- Base of a drone's camera gimbal. It hangs from vibration isolators and carries the pan motor underneath.
- Datum: the vertical pan axis.
- Above: four rubber isolators, 10 mm across, on a 42 mm square, with M3 threads facing down.
- Below: the motor's foot, 40 mm across, with four M2.5 threads, 5 mm deep, on a 22 mm circle.
- A slip ring, 12.5 mm across, stands 4 mm above the motor's foot, and its leads go up.
- The plate is fitted from below through a round opening of 76 mm in the belly. It stays just above the opening and must move freely there.
- Load: the gimbal's 0.45 kg at 3 g, 13 N, which moves the isolators by about 0.5 mm.
- Spray from below, -10 to 60 °C.
- 150 a year.

Everything here lies in one plane, so a flat disc of 2 mm 6061-T6 does the job. It is laser-cut, tumbled and anodised, with no bending or milling.

The diameter of 72 mm passes through the belly's opening with 2 mm to spare all round. It also covers the isolators fully, as their outer edges lie 35 mm from the axis.

The middle hole is 13.5 mm, which clears the slip ring by 0.5 mm a side. Four 2.9 mm holes on the 22 mm circle take the motor's screws from above, and four 3.4 mm holes on the 42 mm square take the isolators' screws from below.

Strength does not set the thickness. Each isolator carries 13 / 4 = 3.3 N, about 19 mm from the motor's screws, which is only 62 N mm. At 2 mm, an M2.5 × 6 screw still reaches 4 mm into the motor's 5 mm threads.

The part in build123d (millimetres):

```python
"""Gimbal plate."""

import math
from build123d import *

GIMBAL_PLATE_D = 72
GIMBAL_PLATE = 2
ISOLATOR_PITCH = 42
GIMBAL_PCD = 22
CUT = Mode.SUBTRACT


def corners(size, y=0):
    return [(a * size[0] / 2, y + b * size[1] / 2) for a in (1, -1) for b in (1, -1)]


def on_circle(diameter):
    return corners((diameter / math.sqrt(2),) * 2)


def discs(d, points, plane=Plane.XY):
    """A sketch of equal circles, for bosses and holes."""
    with BuildSketch(plane) as sketch:
        with Locations(*points):
            Circle(d / 2)
    return sketch.sketch


def disc(d, plane=Plane.XY):
    return discs(d, [(0, 0)], plane)


with BuildPart() as base:
    extrude(disc(GIMBAL_PLATE_D), GIMBAL_PLATE)
    for d, points in ((13.5, [(0, 0)]), (2.9, on_circle(GIMBAL_PCD)), (3.4, corners((ISOLATOR_PITCH,) * 2))):
        extrude(discs(d, points), GIMBAL_PLATE, mode=CUT)

result = base.part
```
